Please design the driven pulley for the first belt stage of a dough mixer, 300 a year. It turns an upright 25 mm shaft at 188 rpm with 65 Nm, from a motor at 1,010 rpm.

The motor's pulley has a 50 mm pitch diameter and three SPZ grooves at 12 mm pitch, with its axis 230 mm away. Heights are from the face of the sprocket on which the hub stands. The belts' middle is at 40 mm. The hub's top face, at 60 mm, is clamped by a 32 mm washer, and a key 8 × 7 × 50 mm drives it.

Beneath the pulley, a chain tensioner's bolt head reaches up to 15.3 mm, 110 mm from the axis. The head's side walls are 165 mm from the axis. The place is dry, with flour dust, and the mixer's total mass is limited.

1,010 / 188 asks for about 5.4:1, so the pitch diameter is 268 mm and the outside 272 mm, 29 mm clear of each wall. Grey iron suits a wheel this size. It is sand cast, then the rim, grooves and bore are turned and the keyway broached. Cutting it from solid would turn most of a heavy blank into chips.

The rim is 40 mm wide and flush with one end of the 60 mm hub, so it starts 20 mm up, 4.7 mm higher than the top of the tensioner's bolt. A 12 mm web joins rim and hub, with four windows between 24 mm spokes. They save about 28,000 mm² × 12 mm, or 2.4 kg. The windows have 3 degrees of draft and 8 mm corners, and the web meets rim and hub in 4 mm fillets, for the mould and for sound iron.

The key bears 5,200 N over 42 × 3 mm, about 41 MPa. The outside is painted.

The part in FreeCAD (millimetres):

```python
"""Large pulley, drawn upside down: z = 0 is the hub's top face, flush with the rim, and z = 60 is the end that stands on the sprocket."""

from math import radians, tan

import FreeCAD as App
import Part
from FreeCAD import Vector

BORE = 25
KEY_W = 8
KEY_H = 7
KEY_FLOOR = 8.5
LARGE_PD = 268
GROOVES = 3
GROOVE_PITCH = 12
GROOVE_W = 8.5
ABOVE_PITCH, BELOW_PITCH, RIM_W, PULLEY_L, PULLEY_HUB = 2, 9, 40, 60, 45


def groove_slope(pitch_d):
    return tan(radians((34 if pitch_d <= 80 else 38) / 2))


def revolve_profile(points):
    wire = Part.makePolygon([Vector(r, 0, z) for r, z in points + points[:1]])
    return Part.Face(wire).revolve(Vector(0, 0, 0), Vector(0, 0, 1), 360)


def cut_grooves(body, pitch_d):
    slope = groove_slope(pitch_d)
    top, root = GROOVE_W / 2 + ABOVE_PITCH * slope, GROOVE_W / 2 - BELOW_PITCH * slope
    outside, floor = pitch_d / 2 + ABOVE_PITCH, pitch_d / 2 - BELOW_PITCH
    for z in GROOVE_Z:
        groove = revolve_profile([(outside, z - top), (outside, z + top), (floor, z + root), (floor, z - root)])
        body = body.cut(groove)
    return body


GROOVE_Z = [RIM_W / 2 + (i - (GROOVES - 1) / 2) * GROOVE_PITCH for i in range(GROOVES)]
KEYWAY = (KEY_W + 0.05, KEY_FLOOR + KEY_H + 0.3)  # DIN 6885, D10: width, and depth from the axis
RIM_DEPTH, CAST_HUB, WEB_T, SPOKE_W = 16, 58, 12, 24


def cut_keyway(body, width, to, length):
    return body.cut(Part.makeBox(to, width, length, Vector(0, -width / 2, 0)))


pitch_d = LARGE_PD

d, rim, mid = pitch_d + 2 * ABOVE_PITCH, pitch_d - 2 * RIM_DEPTH, RIM_W / 2
a, b = mid - WEB_T / 2, mid + WEB_T / 2

# (diameter, height)
corners = [
    (BORE, 0), (CAST_HUB - 1, 0), (CAST_HUB, a), (rim, a), (rim + 1, 0), (d, 0), (d, RIM_W), (rim + 1, RIM_W),
    (rim, b), (CAST_HUB, b), (CAST_HUB - 1, RIM_W), (PULLEY_HUB, RIM_W), (PULLEY_HUB, PULLEY_L), (BORE, PULLEY_L),
]
points = [(dia / 2, z) for dia, z in corners]
pulley = revolve_profile(points)

# the four corners where the web meets the hub and the rim are rounded
web_corners = [
    e for e in pulley.Edges
    if len(e.Vertexes) == 1
    and CAST_HUB / 2 - 1 < e.Vertexes[0].X < rim / 2 + 1
    and a - 1 < e.Vertexes[0].Z < b + 1
]
pulley = pulley.makeFillet(4, web_corners)


def window_outline(grow, z):
    """Outline of one window at height z, grown outwards all round."""
    base = Vector(0, 0, z)
    side = SPOKE_W / 2 - grow
    block = Part.makeCylinder(rim / 2 - 6 + grow, 1, base)
    block = block.cut(Part.makeCylinder(CAST_HUB / 2 + 6 - grow, 1, base))
    block = block.common(Part.makeBox(d, d, 1, Vector(side, side, z)))
    uprights = [e for e in block.Edges if e.BoundBox.ZLength > 0.5]
    block = block.makeFillet(8 + grow, uprights)
    return min(block.Faces, key=lambda f: f.CenterOfMass.z).OuterWire


# windows between the spokes, drafted both ways from the middle of the web
draft = WEB_T * tan(radians(3))
window = Part.makeLoft(
    [window_outline(draft, mid - WEB_T), window_outline(0, mid), window_outline(draft, mid + WEB_T)], True, True
)
for i in range(4):
    pulley = pulley.cut(window.rotated(Vector(0, 0, 0), Vector(0, 0, 1), 90 * i))

pulley = cut_grooves(pulley, pitch_d)
pulley = cut_keyway(pulley, *KEYWAY, PULLEY_L)

result = pulley
Part.show(result)
```
